On an underwater inspection vehicle a scanning sonar stands upright in a notch in the float, and its top is the first thing to strike when the vehicle rises under a hull. It needs a guard over it.

Datum: the plane on which the guard's feet rest, midway between two M6 studs.

- The studs stand 112 mm to port and starboard and reach 12 mm above the datum. A plain nut supports the guard from below, and another, 5.2 mm high, must fit on top.
- The sonar is 50 mm across, centred between the studs, and its top is 8 mm above the datum. It must never be touched.
- Load: the vertical thruster presses the vehicle up against a hull with 90 N, at the worst place.
- Divers' hands and ropes come near it, so no sharp corners.
- Salt water; 60 a year.

A bar from stud to stud, raised in the middle, is enough here. It is a strip of 5052, 30 × 5 mm, cut by laser, rounded along its edges and bent four times, so it needs no tool of its own.

The raised part has its underside 17 mm above the feet, which leaves 9 mm over the sonar. With 90 N in the middle of the 224 mm between studs, taken as a plain beam with its edges rounded, the stress is 90 × 224 / 4 / 123 mm³ = 41 MPa. The bar sags about 1 mm, so 8 mm remains.

The bends lie about 58 and 86 mm from the middle. That leaves flat metal round each stud for its nuts. The foot is 5 mm thick, and with a 5.2 mm nut on it the 12 mm of stud is enough.

The bends have a 10 mm inside radius, and the four corners are rounded to 6 mm for hands and ropes. The laser leaves the edges along the strip square, which would cut a hand or chafe a rope, so all outer edges are rounded to 1 mm while the strip is still flat.

The model, in build123d:

```python
"""Guard."""

import math
from build123d import *

CLEAR = {1.6: 1.8, 2: 2.4, 3: 3.4, 4: 4.5, 5: 5.5, 6: 6.6, 10: 10.5}
FIX_Y = 112
GUARD_L = 256
GUARD_W = 30
GUARD_T = 5
GUARD_RISE, GUARD_FOOT, GUARD_TOP = 17, 86, 58
GUARD_EDGE = 1  # radius of all outer edges, for hands and ropes
SIDES = (-1, 1)  # port, starboard


def outline(*corners):
    """A closed sketch through corners (x, y) or (x, y, radius)."""
    with BuildSketch() as sketch:
        Polygon(*[c[:2] for c in corners], align=None)
        for x, y, radius in (c for c in corners if len(c) > 2):
            fillet(sketch.vertices().sort_by_distance((x, y, 0))[0], radius)
    return sketch.sketch


t, rise = GUARD_T, GUARD_RISE
lean = t * math.tan(math.atan2(rise, GUARD_FOOT - GUARD_TOP) / 2)
half = [(GUARD_TOP, rise, 2 * t), (GUARD_FOOT, 0, 3 * t), (GUARD_L / 2, 0), (GUARD_L / 2, t), (GUARD_FOOT + lean, t, 2 * t), (GUARD_TOP + lean, rise + t, 3 * t)]
with BuildPart() as guard:
    extrude(Plane.YZ * outline(*half, *[(-c[0], *c[1:]) for c in reversed(half)]), amount=GUARD_W / 2, both=True)
    fillet(guard.edges().filter_by(Axis.Z), 6)
    fillet(guard.faces().filter_by(Axis.X).edges().filter_by(Axis.Z, reverse=True), GUARD_EDGE)  # runs on round the ends
    with Locations(*[(0, s * FIX_Y) for s in SIDES]):
        Hole(CLEAR[6] / 2)

result = guard.part
```
